Under each side rotor of a drone hangs a spray head on a stalk, which folds inward for transport. This part is the fixed half of the folding joint. Datum: the top face of the stalk's fitting on the stalk's axis, x outward along the arm, z up.

1. It fixes to two M4 threads at y = ±27 in the rotor pod's flat underside, at z = 27.5.
2. The stalk's fitting has an eye 10 mm wide and 13 mm across, which turns on an M5 x 30 bolt at x = -17, z = 0.
3. Friction washers sit in 1 mm recesses on both sides of the eye. They are 1.5 mm thick and hold when squeezed to 1.2 mm.
4. The stalk swings 90 degrees inward. When it hangs, its top face, which reaches x = 24, must be stopped from swinging outward.
5. The joint holds 2.2 N m by friction.
6. It gets wet with pesticide. 1,600 a year.

Seen from the side, the part is one profile: a plate on top, a body, a pivot eye and a flat stop. So I have it extruded in 6061, saw it to length and mill away what isn't needed. Anodising guards it against the spray.

The plate is 28 x 66 mm and 5 mm thick, with clearance holes for the two M4 screws. The body below is 22 mm wide. Its flat underside at z = 0 reaches out to x = 24. The pivot is 17 mm inward of the stalk, so an outward swing presses the fitting against this face, while an inward swing opens the joint.

The fork's width sets the friction. Each washer stands 0.2 mm proud of its recess at the right squeeze, so the gap is 10 + 2 x 0.2 = 10.4 mm. That leaves cheeks of 5.8 mm. The fork's mouth is bevelled by 1 mm, so that it slides on over the washers.

The model, in CadQuery:

```python
"""Stalk mount."""

from math import cos, radians, sin
import cadquery as cq

CLEAR = {2: 2.4, 3: 3.4, 4: 4.5, 5: 5.5}
WASHER_FITTED = 1.2
WASHER_RECESS = 1
FORK_LEAD_IN = 1
FORK_PLAY = WASHER_FITTED - WASHER_RECESS
POD_DEPTH = 22.5
STALK_SCREW_Y = 27
STALK_PAD_Z = POD_DEPTH
STALK_TOP = -50  # under the arm's axis
STALK_PIVOT_X, STALK_EYE_R, STALK_TONGUE, STALK_BODY, STALK_HOLLOW, STALK_PAD = -17, 6.5, 10, 22, 12, 24
STALK_PIVOT_HOLE = 5.1
STALK_FORK_R = 2.7
STALK_PLATE = (28, 66, 5)


def polar(r, angle):
    return r * cos(radians(angle)), r * sin(radians(angle))


STALK_SEAT_Z = -STALK_PAD_Z - STALK_TOP
STALK_FORK = STALK_TONGUE + 2 * FORK_PLAY
STALK_FORK_END = STALK_PIVOT_X + STALK_EYE_R + STALK_FORK_R

plate = (
    cq.Workplane("XY", origin=(0, 0, STALK_SEAT_Z - STALK_PLATE[2]))
    .box(*STALK_PLATE, centered=(True, True, False))
    .edges("|Z")
    .fillet(8)
    .faces(">Z")
    .workplane(origin=(0, 0, STALK_SEAT_Z))
    .pushPoints([(0, STALK_SCREW_Y), (0, -STALK_SCREW_Y)])
    .hole(CLEAR[4])
)

body = cq.Workplane("XY").box(STALK_BODY, STALK_BODY, STALK_SEAT_Z - 1, centered=(True, True, False))
pivot = cq.Workplane("XZ", origin=(STALK_PIVOT_X, 0, 0))
eye = pivot.circle(STALK_EYE_R).extrude(STALK_BODY / 2, both=True)
pad = (
    pivot.rect(STALK_PAD - STALK_PIVOT_X, STALK_EYE_R, centered=False)
    .extrude(STALK_BODY / 2, both=True)
)
web = (
    pivot.polyline([(0, 0), (STALK_BODY / 2, 0), (STALK_BODY / 2, 2 * STALK_EYE_R), polar(STALK_EYE_R, 120)])
    .close()
    .extrude(STALK_BODY / 2, both=True)
)

fork = (
    cq.Workplane("XY")
    .box(STALK_BODY, STALK_FORK, 4 * STALK_EYE_R)
    .edges("|Z")
    .fillet(STALK_FORK_R)
    .translate((STALK_FORK_END - STALK_BODY / 2, 0, 0))
)
# the fork's lead-in
lead_in = (
    cq.Workplane("YZ", origin=(0, 0, -STALK_EYE_R))
    .polyline([
        (-STALK_FORK / 2 - FORK_LEAD_IN, 0),
        (STALK_FORK / 2 + FORK_LEAD_IN, 0),
        (STALK_FORK / 2, FORK_LEAD_IN),
        (-STALK_FORK / 2, FORK_LEAD_IN),
    ])
    .close()
    .extrude(2 * STALK_PIVOT_X)
)
pivot_hole = pivot.circle(STALK_PIVOT_HOLE / 2).extrude(STALK_BODY / 2, both=True)
hollow = cq.Workplane("XY").circle(STALK_HOLLOW / 2).extrude(STALK_SEAT_Z)

mount = (
    body.union(eye)
    .union(pad)
    .union(web)
    .union(plate)
    .cut(fork)
    .cut(lead_in)
    .cut(pivot_hole)
    .cut(hollow)
)

result = mount
```
